Background: the cable loop in a robot's base is inspected and greased through an opening in the side wall. Between inspections the opening must be shut against spatter and dirt.

Requirements, from the opening's centre:
- Opening 140 mm wide and 44 mm high, corners of 8 mm radius.
- Four M6 threads at 79 mm to each side and 20 mm up and down.
- The wall is a flat, painted cast face. It is free for 40 mm above and below the centre, and for 200 mm to each side.
- Taken off and refitted by hand with one key.
- No load beyond handling and an occasional knock; dripping water, no pressure.
- One per robot, 300 robots a year.

Nothing presses on this cover, so its stiffness only has to survive handling. A flat plate of 2 mm DC01 steel does that, laser-cut in one pass with no folds and no tool to pay for. Powder coating keeps rust off.

At 176 × 64 mm it overlaps the opening by 18 mm at each end and 10 mm above and below. The ends need the wider overlap because the screws sit there: each hole has 9 mm from its centre to the end of the plate, and its edge lies almost 6 mm outside the opening.

The holes are 6.6 mm, which takes up the scatter of threads tapped in a casting. Corners of 6 mm radius spare the hands that take it off. It has no seal, which is enough against spatter and drips but not against a jet.

The part in CadQuery (millimetres):

```python
"""Tub lid."""

import cadquery as cq

CLEAR = {3: 3.4, 5: 5.5, 6: 6.6, 8: 9, 10: 11, 12: 13.5, 16: 17.5, 20: 22}
SHEET = 2


def grid(xs, ys):
    return [(x, y) for x in xs for y in ys]


def both(size):
    return (-size, size)


TUB_LID = (176, 64)
TUB_LID_SCREWS = grid(both(79), both(20))


def flat_cover(size, radius, thick, screws, hole):
    return (
        cq.Workplane("XY")
        .rect(*size)
        .extrude(thick)
        .edges("|Z")
        .fillet(radius)
        .cut(cq.Workplane("XY").pushPoints(screws).circle(hole / 2).extrude(thick))
    )


def make_tub_lid():
    return flat_cover(TUB_LID, 6, SHEET, TUB_LID_SCREWS, CLEAR[6])


result = make_tub_lid()
```
